Four supply and bus wires pass through the middle of a robot joint inside this tube, which turns with the joint's output and carries its angle to an encoder at the far end. From the output end, it is pressed 5 mm deep into an aluminium flange bored 16.93 mm; a 17 mm lip seal rubs on it from 7 to 10 mm, turning at about 3,000 rpm; a motor shaft with a 20.5 mm bore spins round it beyond that, and so does the motor's own code ring on the shaft's end, bored 18.5 mm from 94.6 to 95.6 mm; a code ring of 17.01 mm bore sits from 100 to 104.5 mm; and a ball bearing of 17 mm bore supports it from 105.6 to 109.6 mm. It passes no drive torque, and 60 are needed a year.

Seal, code ring and bearing all want about 17 mm, so one ground diameter of 16.99 mm runs the whole 109.6 mm. There are no steps, and every neighbour slides on from an end. It clears the spinning shaft by 1.75 mm all round, and the motor's code ring by 0.75 mm.

The bore is 15 mm, which gives the wires room to twist and leaves a 1 mm wall.

That thin wall decides the material. The flange squeezes it by 0.06 mm on the diameter, which puts about 500 MPa of hoop stress into the tube. Soft carbon tube yields at about 235 MPa and would keep less than half of the grip, but heat-treated 42CrMo4 stays elastic and keeps it all.

The lip runs at π x 0.017 m x 50 rev/s = 2.7 m/s, so the outside is ground after turning. Both ends have 0.3 mm chamfers for pressing in and for the bearing.

The part in build123d (millimetres):

```python
"""Large wire tube. Of precision steel tube, ground for the seal's lip, the code ring and the bearing at its free end."""

from collections import namedtuple
from types import SimpleNamespace
from build123d import *

LEAD_IN = 0.4
SLIP = 0.04
TIGHT = 0.02
DECK_Z = 6
PILOT = 2
PRELOAD = 1.2
SHIELD_LIP = 1.2
BOARD = 1.6
MIDDLE_POST = 10
COVER_PLATE = 1
ENCODER_GAP = 1.4
BUSH_COLLAR = 3
TUBE_BEARING = 4
CODE_WEB = 1
WIRE_TUBE_WALL = 1
LINING = 0.5
PRESSURE_WASHER = 0.8
BRAKE_SHIM = 0.5
GROOVE_PLAY = 0.1
LIP_SEAL = 3
SNAP_LAND = 1.2
WaveWasher = namedtuple("WaveWasher", "bore d thickness waves fitted free newtons")
STAR_GAP = 0.8
CATCH_FLOOR = 1
CATCH_OVERRUN, CATCH_UNREAMED = 1, 0.5
LARGE = SimpleNamespace(
    name="Large", d=120, wall=4, out=62, port=68.5, port_d=116, seam_d=114, spigot_d=107, spigot_play=0.08, seam_screws=16,
    rim_z=46, rim_slope=14, cap_z=73, cap_edge=9,
    gear=25, gear_d=110, gear_z=-33, hat=3, tooth_d=63, race_d=90, race_z=-53, spline_d=85, hub_d=104,
    screw=4, fixed_circle=102, output_circle=77, screws=12, fixed_length=30, output_length=20,
    wave_length=17, cam=7, wave_flats=22.6, wave_tight=0.04, snap=(1.2, 23.2, 1.75), preload=WaveWasher(31.6, 36.6, 0.5, 3, PRELOAD, 2.1, 55),
    floor_z=-24, stator_d=85, stator_bore=63, stack=13, stack_z=-17, winding=5.5, winding_d=80.6, room_d=82, rotor_bore=51, sleeve_d=94,
    bearing="6805", shaft_d=25, bearing_d=37, bearing_w=7, shaft_bore=20.5, tube_d=17, tube_tight=0.06, tube_bearing="6703", tube_bearing_d=23, seal_d=28,
    shield_d=108, shield=4, boss_d=44, flat=47, post_circle=100, low_post=20, top_post=20,
    hub_tight=0.06, neck_d=28, flats=26.4, shim_d=40, disc_d=42, disc=2, star_d=60, star_root=48, star=2, clutch=(0.55, 0.7, 1.4, 145), circlip=(1.5, 26.6, 3.2, 4.7, 2),
    reader="iC-MU150", pole=1.5, code=4, code_d=35, catch_r=32, catch_angle=-50, catch_d=8, stem_d=2.5, guide_d=15,
    plate_d=64, plate_flat=25, sockets={"J1": (0, -41, 0), "J2": (34, -1, 90), "J3": (34, 26, 90), "J4": (39, -20, 90), "J5": (-26, -35, 90)},
    rated=67, peak=150, motor="85 x 13, 48 V, 1.4 N m, 0.11 N m/A, 3100 rpm",
    grams=dict(stator=332, rotor=120, flexspline=120, spline=150, wave=122, outer=400, inner=350, snap=1.2, code=17, balls=22, steady=4, circlip=2.7))
SMALL = SimpleNamespace(
    name="Small", d=78, wall=3.5, out=51.7, port=47.5, port_d=75, seam_d=73, spigot_d=68, spigot_play=SLIP, seam_screws=8,
    rim_z=27, rim_slope=19, cap_z=57, cap_edge=11,
    gear=14, gear_d=70, gear_z=-28, hat=2.5, tooth_d=35, race_d=54, race_z=-44, spline_d=50, hub_d=66,
    screw=3, fixed_circle=64, output_circle=44, screws=8, fixed_length=22, output_length=16,
    wave_length=14, cam=5.5, wave_flats=13, wave_tight=0.03, snap=(1, 13.4, 1.3), preload=WaveWasher(20.2, 23.6, 0.3, 3, PRELOAD, 2, 25),
    floor_z=-21, stator_d=50, stator_bore=35, stack=14, stack_z=-15.5, winding=4, winding_d=46.8, room_d=48, rotor_bore=26, sleeve_d=57,
    bearing="6802", shaft_d=15, bearing_d=24, bearing_w=5, shaft_bore=11, tube_d=10, tube_tight=0.05, tube_bearing="6700", tube_bearing_d=15, seal_d=17,
    shield_d=68, shield=3, boss_d=28, flat=28, post_circle=60, low_post=15, top_post=10,
    hub_tight=0.05, neck_d=17, flats=16, shim_d=24, disc_d=26, disc=1.2, star_d=39, star_root=31, star=1.5, clutch=(0.3, 0.4, 0.8, 37), circlip=(1, 16.2, 2.3, 3.8, 1.7),
    reader="iC-MU", pole=1.28, code=3, code_d=30, catch_r=21, catch_angle=108, catch_d=6, stem_d=2, guide_d=12,
    plate_d=40, plate_flat=13, sockets={"J1": (-9, -25, 90), "J2": (20, 0, 180), "J3": (20, 14, 180), "J4": (-27, 11, 90)},
    rated=7.8, peak=28, motor="50 x 14, 48 V, 0.42 N m, 0.1 N m/A, 4000 rpm",
    grams=dict(stator=130, rotor=55, flexspline=35, spline=42, wave=33, outer=150, inner=115, snap=0.4, code=13, balls=7, steady=2, circlip=0.8))
for size in (LARGE, SMALL):
    size.r = size.d / 2
    size.end_d = size.shaft_d - 1
    size.code_bore = size.end_d - 0.5
    size.shield_z = DECK_Z + size.shield
    size.rear_z = DECK_Z - PILOT
    size.boss_z = size.rear_z + size.bearing_w + PRELOAD + SHIELD_LIP
    size.board_z = size.shield_z + size.low_post
    size.shaft_z = size.board_z - ENCODER_GAP - CODE_WEB
    size.code_z = size.board_z - ENCODER_GAP - size.code
    size.hub_z, size.hub_top = size.boss_z + 0.7, size.code_z - 0.2
    size.star_z = size.hub_top - size.disc - LINING - size.star
    size.washer_z = size.star_z - LINING - PRESSURE_WASHER
    size.shim_z = size.washer_z - size.clutch[1] - BRAKE_SHIM
    size.clip_z = size.shim_z - size.circlip[0]
    size.groove = (size.circlip[1], size.clip_z, size.shim_z + GROOVE_PLAY)
    size.guide_z, size.catch_seat = size.star_z - STAR_GAP, size.rear_z + CATCH_FLOOR
    size.catch_z = size.catch_seat + CATCH_UNREAMED + CATCH_OVERRUN
    size.race_bore = size.tooth_d + 3
    size.plate_z = size.board_z + BOARD + MIDDLE_POST
    size.solenoid_z = size.plate_z + COVER_PLATE
    size.post_z = size.solenoid_z + size.top_post
    size.wave_z = 2 - size.out
    size.nose_z, size.wave_top = size.wave_z + LIP_SEAL + 0.2, size.wave_z + size.wave_length
    size.snap_z = size.nose_z + SNAP_LAND
    size.snap_groove = (size.snap[1], size.snap_z, size.snap_z + size.snap[0] + GROOVE_PLAY)
    size.journal_d = size.shaft_d + 0.01
    size.hub_bore = size.end_d + TIGHT - size.hub_tight
    size.tube_ground = size.tube_d - 0.01
    size.tube_z = -size.out - 5
    size.tube_length = size.plate_z - BUSH_COLLAR + TUBE_BEARING - size.tube_z
    size.bush_d = size.tube_bearing_d + 3


def outline(points, plane=Plane.XY):
    """A face through corners (u, v); (u, v, radius) is reached on an arc."""
    with BuildSketch(plane) as sketch:
        with BuildLine():
            for a, b in zip(points, points[1:] + points[:1]):
                if len(b) == 3:
                    RadiusArc(a[:2], b[:2], b[2])
                elif a[:2] != b:
                    Line(a[:2], b)
        make_face()
    return sketch.sketch


def half_section(points):
    """Corners (diameter, z) of a round piece."""
    return outline([(p[0] / 2, *p[1:]) for p in points], Plane.XZ)


def stepped(outside, inside, lead=LEAD_IN):
    """Half section of a turned piece from its corners (diameter, z), both lists upward, with a lead-in on every square edge."""
    corners, points = outside + inside[::-1], []
    for a, b, c in zip(corners[-1:] + corners, corners, corners[1:] + corners[:1]):
        before, after = Vector((b[0] - a[0]) / 2, b[1] - a[1]), Vector((c[0] - b[0]) / 2, c[1] - b[1])
        if b[0] and abs(before.dot(after)) < 1e-9 and before.cross(after).Z > 0 and min(before.length, after.length) > 2.4 * lead:
            points += [(b[0] + 2 * v.X, b[1] + v.Y) for v in (-lead * before.normalized(), lead * after.normalized())]
        else:
            points.append(b)
    return half_section(points)


def land(d, z0, z1):
    return [(d, z0), (d, z1)]


s = LARGE

with BuildPart() as tube:
    revolve(stepped(land(s.tube_ground, 0, s.tube_length), land(s.tube_d - 2 * WIRE_TUBE_WALL, 0, s.tube_length), 0.3), Axis.Z)

result = tube.part
```
